To set a clock from behind, finger and thumb turn a small grip on each of two stems, so 200,000 are needed a year. It works in a round dish in the back cover, 17 across and 3.5 deep, whose floor is 1.5 thick and has an 11.8 hole. Measured from the floor's outer face, the acetal stem, 3 across, ends 1.2 outside and has a flat 1 from its axis that starts 3.3 inside; the grip goes on before the cover does, and must not come off when pulled.

The cover goes on last, so it can be the retainer: a flange 14 across and 1.2 thick stays behind the 11.8 hole, with 0.6 of end play. The body is 11 across, which leaves 3 for fingertips at the dish's mouth, and stands 6.2 above the floor. Eighteen grooves give grip.

It is moulded in ABS. A solid body would sink, so it is hollow under a 1.5 roof, with a central hub. The hub's D-shaped bore is 0.1 smaller than the stem, and a 1.3 slit splits the hub right through, so its halves spring on to the stem with a push by hand. The flat carries the torque. The slit and bore open toward the flange, along the mould's draw.

The part in FreeCAD (millimetres):

```python
"""Knob. Its flange lies behind the cover, which keeps it on; the slit hub springs on the flatted stem.

z = 0 is the flange's inner end, 3.3 inside the outer face of the dish's floor; z points out of the clock's back.
"""

import math
import FreeCAD as App
import Part
from FreeCAD import Vector

ROOT_R = 0.45
SET_D = 3
SET_FLAT = 1
DISH_WALL = 1.5
KNOB_D = 11
KNOB_H = 9.5
KNOB_FLANGE = 1.2
KNOB_ROOF = KNOB_H - 1.5
KNOB_RIBS = 18
KNOB_GRIP = 0.1

r, hub = KNOB_D / 2, 2.9
profile = [(0, KNOB_H), (r - 0.7, KNOB_H), (r - 0.1, KNOB_H - 0.6), (r, KNOB_FLANGE), (r + 1.5, KNOB_FLANGE), (r + 1.5, 0), (r - 1.3, 0),
           (r - 1.4, KNOB_ROOF), (hub, KNOB_ROOF), (hub - 0.1, 0), (0, 0), (0, KNOB_H)]
knob = Part.Face(Part.makePolygon([Vector(x, 0, z) for x, z in profile])).revolve(Vector(0, 0, 0), Vector(0, 0, 1), 360)
roots = [e for e in knob.Edges if e.BoundBox.ZMin > KNOB_ROOF - 0.1 and e.BoundBox.ZMax < KNOB_ROOF + 0.1]
knob = knob.makeFillet(ROOT_R, roots)

groove_h = KNOB_H - KNOB_FLANGE - DISH_WALL - 1
grooves = []
for i in range(KNOB_RIBS):
    a = 2 * math.pi * i / KNOB_RIBS
    foot = Vector((r + 0.25) * math.cos(a), (r + 0.25) * math.sin(a), KNOB_H - groove_h)
    grooves.append(Part.makeCone(0.55, 0.75, groove_h, foot, Vector(0, 0, 1)))

stem_r = (SET_D - KNOB_GRIP) / 2
flat_x = SET_FLAT - KNOB_GRIP / 2
flat_y = math.sqrt(stem_r**2 - flat_x**2)
start, end = Vector(flat_x, -flat_y, 0), Vector(flat_x, flat_y, 0)
stem_wire = Part.Wire([
    Part.Arc(start, Vector(-stem_r, 0, 0), end).toShape(),
    Part.LineSegment(end, start).toShape(),
])
stem = Part.Face(stem_wire).extrude(Vector(0, 0, KNOB_ROOF))

slit_x, slit_y = 1.3 / 2, 7.2 / 2
draft = KNOB_ROOF * math.tan(math.radians(1))
slit = Part.makeWedge(-slit_x, 0, -slit_y, -slit_y + draft, -slit_x + draft,
                      slit_x, KNOB_ROOF, slit_y, slit_y - draft, slit_x - draft)
slit.rotate(Vector(0, 0, 0), Vector(1, 0, 0), 90)  # a wedge narrows along y

result = knob.cut(grooves).cut(stem).cut(slit).removeSplitter()
Part.show(result)
```
